A spraying drone lands on two tubular skids. Each end of a skid needs a soft foot that spares the machine on hard ground. Lengths are in mm from the middle of the skid.

- The skid is a plain tube, 20 outside. It ends at 237, and a plastic plug of the same diameter carries on to 240.
- The leg's fitting surrounds the tube up to 83. It reaches 14 below the tube's axis and must not touch a flat floor.
- The drone weighs up to 39 kg and stands on four such feet. A 2.5 g landing puts 240 N on each.
- The foot gets wet and muddy and wears out, so the crew must be able to change it without tools.

Quantity: 1,200 a year.

A sleeve of closed-cell foam pushed over the tube is the simplest foot that comes off by hand. Its bore is 19.4 mm on a 20 mm tube, so it grips without glue, and closed cells don't soak up water.

The outside is 36 mm. That puts the tube's axis 18 mm above the floor and the leg's fitting about 4 mm clear of it, which is the travel that the foam has before metal touches.

It is 156 mm long, from 84 to 240 mm, so it uses nearly all the tube from the fitting to the end and covers the plug's edge. The length keeps the pressure low: if it flattens to a 20 mm wide track, 240 N / (156 x 20 mm²) is about 0.08 MPa. For that track the foam gives 18 - √(18² - 10²) = 3 mm under the tube, which leaves the fitting about 1 mm clear. Across the track it is squeezed by about a quarter on average, so it must be a firm grade that takes at least 0.08 MPa at 25% compression. Soft foam, such as pipe insulation, would let the fitting strike the floor.

The section never changes, so the sleeve is cut from extruded foam tube.

The part in FreeCAD (millimetres):

```python
"""Skid foam. z runs along the skid toward its end; z = 0 lies 84 mm from the skid's middle."""

import FreeCAD as App
import Part
from FreeCAD import Vector

SKID_HALF, FOAM_D, FOAM_BORE, FOAM_START = 237, 36, 19.4, 84
FOAM_L = SKID_HALF - FOAM_START + 3

outside = Part.makeCylinder(FOAM_D / 2, FOAM_L)
bore = Part.makeCylinder(FOAM_BORE / 2, FOAM_L + 2, Vector(0, 0, -1))

result = outside.cut(bore)
Part.show(result)
```
